Background: a robot's elbow turns on two tapered roller bearings 32012 (60 × 95 × 23 mm), one on each side. Each inner ring sits on a fixed journal that is pushed in from outside and screwed down. A part is needed between the journal's shoulder and the inner ring's back to set the bearings' preload.

Requirements:
- The journal's seat is 59.97 mm across. Its flat shoulder is 70.6 mm across and widens behind that.
- The gap to fill is nominally 0.5 mm, and differs by some tenths from robot to robot. It is measured at assembly.
- The part goes in on the journal, through a rubber lip seal for a 75 mm shaft, and must not touch the lip.
- Axial load up to 30 kN. Neither neighbour turns against the part.
- Bearing grease, 5 to 40 °C.
- 800 a year.

A flat ring does the job, made in several thicknesses so that the fitter can pick the one that suits the measured gap. The nominal one is 0.5 mm.

Rolled shim stock already has the even thickness that preload depends on, so only the outline needs cutting. A laser does that without a die for each thickness. Hard stainless 301 keeps its thickness under load and does not rust in store.

The bore is 60.2 mm, 0.23 mm over the seat, so the ring slides on by hand and stays centred. The outside is 69 mm. That lies within the 70.6 mm shoulder, so the ring is backed over its whole width, and it stays clear of the 75 mm seal's lip, which is a little narrower until the journal spreads it. The bearing's inner ring is rounded by about 1.5 mm at the edge of its bore, so it touches the shim only from 63 mm outward, on about 620 mm². There 30 kN presses with 48 MPa, far below what the steel bears.

The part in build123d (millimetres):

```python
"""Journal shim. Its thickness is picked to preload the elbow's bearings. It is smaller than the journal's ramp, and passes the seal's lip untouched."""

from build123d import *

SHIM = 0.5
JOURNAL_D = 75
BEARINGS = {"61824": (120, 150, 16), "WS22216": (80, 140, 40), "32012": (60, 95, 23), "6011": (55, 90, 18), "32010": (50, 80, 20), "32008": (40, 68, 19), "6208": (40, 80, 18),
            "6010": (50, 80, 16), "30203": (17, 40, 13.25), "NKIA5903": (17, 30, 18), "6903": (17, 30, 7), "6301": (12, 37, 12)}


def facing(normal, x, y, z):
    return Plane((x, y, z), x_dir=(0, 1, 0) if normal[0] else (1, 0, 0), z_dir=normal)


def top(z, x=0, y=0):
    return facing((0, 0, 1), x, y, z)


def disc(d, on):
    return Face(Wire.make_circle(d / 2, on))


with BuildPart() as shim:
    extrude(disc(JOURNAL_D - 6, top(0)) - disc(BEARINGS["32012"][0] + 0.2, top(0)), SHIM)

result = shim.part
```
